At the top of a damper tube, this piece centres and seals a 14 mm sliding rod. Take the face that the tube's cap presses on as datum: the tube's bore narrows from 44 to 43 mm on a cone 1 mm long that starts 8 mm below it, then stays at 43 mm. The guide carries a bought rod bush 16 mm outside and 15 mm long, a rod seal 22 mm outside and 5 mm high that the cap backs, and a 38.5 × 2.5 mm O-ring against the tube. Oil at 65 bar and an end-stop 34 mm across push it toward the cap with 10.9 kN in all, at -40 to 120 °C. We need 4,000 a year.

Only one diameter should centre the guide, or two fits would fight. The barrel is 42.94 mm in the 43 mm bore, while the flange is 43.6 mm and floats in the 44 mm seat. A matching cone between them rests on the tube.

The height is a stack: 6 mm of room for the seal, a 2 mm web and 15 mm for the bush, 23 mm in all. The web's hole is 14.4 mm, clear of the rod.

The O-ring groove has a 38.8 mm floor. That leaves 2.1 mm for a 2.5 mm cord, a 16% squeeze. At least 11 mm of metal remains between groove and bush.

The 10.9 kN is spread over a wide face, so aluminium 6061-T6 is ample. It is turned from bar, with the barrel and the bush seat cut from the same end in one chucking to keep them in line.

CAD program (FreeCAD, mm):

```python
"""Rod guide. z = 0 is the face that the cap presses on, and z runs down into the tube."""

import FreeCAD as App
import Part
from FreeCAD import Vector

BORE = 43
SEAT_BORE = 44
PLAY = 0.06  # of the barrel in the tube's bore
GLAND_D = 38.8
GLAND_W = 3.4
LEAD_IN, FLANGE_PLAY = 1, 0.4  # a cone lets the O-ring into the bore and seats the guide, which only the bore centres
GUIDE_L = 23
GUIDE_FLANGE = 8
GUIDE_GLAND_Z = 14
ROD_CLEAR = 14.4
SEAL_D = 22
SEAL_ROOM = 6
LINER_D = 16
LINER_L = 15


def section(*corners):
    """Half section for a revolve about z, from corners (diameter, z)."""
    points = [Vector(d / 2, 0, z) for d, z in corners]
    return Part.Face(Part.makePolygon(points + points[:1]))


def band(outer, inner, z, length):
    """A plain ring, to cut out as a groove or bore."""
    base = Vector(0, 0, z)
    return Part.makeCylinder(outer / 2, length, base).cut(Part.makeCylinder(inner / 2, length, base))


def gland(z):
    """The groove for an O-ring that seals against the tube's bore."""
    return band(BORE, GLAND_D, z, GLAND_W)


d, flange, liner = BORE - PLAY, SEAT_BORE - FLANGE_PLAY, GUIDE_L - LINER_L
cone = [(across, GUIDE_FLANGE + LEAD_IN * (SEAT_BORE - across) / (SEAT_BORE - BORE)) for across in (flange, d)]
guide = section(
    (SEAL_D, 0), (flange, 0), *cone, (d, GUIDE_L),
    (LINER_D, GUIDE_L), (LINER_D, liner), (ROD_CLEAR, liner), (ROD_CLEAR, SEAL_ROOM), (SEAL_D, SEAL_ROOM),
).revolve(Vector(0, 0, 0), Vector(0, 0, 1), 360)
end_edges = [e for e in guide.Edges if min(abs(e.CenterOfMass.z), abs(e.CenterOfMass.z - GUIDE_L)) < 1e-6]
guide = guide.makeChamfer(0.5, end_edges).cut(gland(GUIDE_GLAND_Z))

result = guide
Part.show(result)
```
